In a small wheeled robot, two motors lie end to end in an open-topped plastic block, and this part must hold them down firmly for years, although plastic creeps. With the datum at the axle's middle, x forward, y along the axle and z up, the block is 23.5 by 61.5 mm with its top at z 6.6 and an open channel 15.7 mm wide along y; the cans' upper flats, 9.8 mm wide, lie at z 6 from |y| 12.2 to 30.75. There the motors' gearboxes begin, 16 mm in diameter, and rise to z 8. Four 2.5 x 25 mm thread-forming screws at (±9.1, ±20.5) bite below z -6, and their points must stay above z -16; a hand may press on the middle with 50 N, and 300 pieces are needed a year.

The cover has to press on the cans and never on the block, or the screws would tighten against the wrong part. Its plate therefore sits at z 7, 0.4 mm clear of the block. A land 1 mm deep and 15.3 mm wide reaches into the channel and bears on both flats. When the plastic creeps, the screws can be tightened again through that gap. The plate is 61 mm long, which leaves 0.25 mm at each gearbox. At 61.5 mm it would just fill the space between them, and one printed a little long could jam there before the land reached the cans.

The plate is 3 mm thick. This puts the screw heads at z 10 and the points at z -15. With the gap closed the points reach z -15.4, which leaves 0.6 mm for a screw over length. Under a 2.2 mm plate they would start at z -15.8 with only 0.2 mm to go, so half of the 0.4 mm gap couldn't be taken up, and a screw slightly over length would break the limit at once. Between the cans the cover spans 24.3 mm, so 50 N in the middle gives 304 N mm and about 6 MPa in the land.

It is printed solid in PLA with its top on the bed, so the land needs no support. For the same reason the rounded upper edge begins as a chamfer.

CAD program (CadQuery, mm):

```python
"""Motor cover. z = 0 is the plate's underside, 7 mm above the axle's middle."""

import cadquery as cq

WHEEL_D = 47
AXLE = WHEEL_D / 2
CAN_D = 15.5
CAN_FLATS = 12
DECK_Z = 7.5
BLOCK_L = 23.5
BLOCK_W = 61.5
TOWER_H = 22.6
COVER_T, COVER_EDGE, COVER_SCREWS, CLAMP_GAP = 3, 0.8, (18.2, 41), 0.4
COVER_Z = DECK_Z + TOWER_H + CLAMP_GAP
PLAY = 0.2
LEAD_IN = 0.4
LAND_SETBACK = 1
END_GAP = 0.25  # between each end of the plate and its gearbox
SEAT_W = CAN_D + PLAY
LAND_H = COVER_Z - AXLE - CAN_FLATS / 2
COVER_HOLE = 2.7
PITCH = 2.54


def row(ways, pitch=PITCH):
    """Offsets of evenly spaced holes from their middle."""
    return [(k - (ways - 1) / 2) * pitch for k in range(ways)]


COVER_HOLES = [(x, y) for y in row(2, COVER_SCREWS[1]) for x in row(2, COVER_SCREWS[0])]

# The rounded upper edge starts as a chamfer, since it lies on the printer's bed
cover = (
    cq.Workplane("XY")
    .box(BLOCK_L, BLOCK_W - 2 * END_GAP, COVER_T, centered=(True, True, False))
    .faces(">Z")
    .edges()
    .chamfer(COVER_EDGE)
    .edges()
    .filter(lambda e: abs(e.Center().z - COVER_T + COVER_EDGE) < 0.01)
    .fillet(2 * COVER_EDGE)
)

# The land enters both seats and bears on the cans' upper flats
land = (
    cq.Workplane("XY")
    .rect(SEAT_W - 2 * PLAY, BLOCK_W - 2 * LAND_SETBACK)
    .extrude(-LAND_H)
    .faces("<Z")
    .edges()
    .chamfer(LEAD_IN)
)

cover = cover.union(land).faces(">Z").workplane(origin=(0, 0, 0)).pushPoints(COVER_HOLES).hole(COVER_HOLE)

result = cover
```
